Upper end bar of a welded frame that carries a drone's winch. A landing leg is braced against its middle.

- It joins two parallel rails of 20 mm square 6061 tube, centre lines 340 mm apart, and is welded to their inner faces. Datum: midway between the rails.
- At the datum a leg stay with an 18 mm flat end face meets the bar's outer side squarely. The stay has an M6 thread on its axis, and its screw comes through from the inner side.
- Load: 1 kN along the stay, push or pull, in a 2 g landing.
- After welding, the frame is powder coated and baked.
- Outdoors, wet.
- 100 a year.

The bar is a short beam loaded at its middle. I use 20 × 20 × 2 mm 6061-T6 tube, the rails' own size, so the corners weld flush. It is sawn to 320 mm and drilled in a jig.

The M6 screw would crush 2 mm walls. A 12.1 mm hole through both sides therefore takes a 12 mm spacer sleeve. Its 16 mm flange, under the screw's head, bears on the inner side's wall, so a pull doesn't hang on the glue. The sleeve is bonded in after coating, because welding it there would soften the tube at its weakest section. If the ends gave no fixity, 1 kN × 320 / 4 = 80 N m over the 362 mm³ left beside the hole would make 221 MPa, under the 240 MPa yield. Rigid ends would halve the moment; the rails turn a little, so the truth lies between. At most that puts 40 N m on the full 756 mm³ beside the welds, 53 MPa, where the softened alloy yields near 110.

Welding closes both ends, and the sleeve's hole is plugged for coating, so a 3 mm hole 80 mm from the middle lets hot air out. It runs through the underside only and stays open as a drain. In the inner and outer sides, at half height, it would let rain in and keep it standing 6.5 mm deep. The 2 mm gap under the sleeve lets the bar's other half drain too.

CAD program (build123d, mm):

```python
"""Frame stay bar. The upper cross bar; a leg's stay is screwed through its sleeve."""

from build123d import *

POST_Y = 170
BAR = 20
BAR_WALL = 2
BAR_CORNER = 2
VENT_D = 3
RAIL_SLEEVE = 12
CROSS_BAR_L = 2 * POST_Y - BAR
CUT = Mode.SUBTRACT


def bore(at, way, d, depth):
    return Solid.make_cylinder(d / 2, depth, Plane(at, z_dir=way))


STAY_BAR_DRILLING = [(0, (0, 1, 0), RAIL_SLEEVE + 0.1)]
length = CROSS_BAR_L
holes = STAY_BAR_DRILLING
wall = BAR_WALL

with BuildPart() as bar:
    with BuildSketch(Plane.YZ):
        RectangleRounded(BAR, BAR, BAR_CORNER)
        Rectangle(BAR - 2 * wall, BAR - 2 * wall, mode=CUT)
    extrude(amount=length / 2, both=True)
    add([bore(Vector(x, 0, 0) - Vector(way) * BAR, way, d, 2 * BAR) for x, way, d in holes], mode=CUT)
    add(bore((CROSS_BAR_L / 4, 0, 0), (0, 0, -1), VENT_D, BAR), mode=CUT)  # the vent, through the underside only, so that it drains

result = bar.part
```
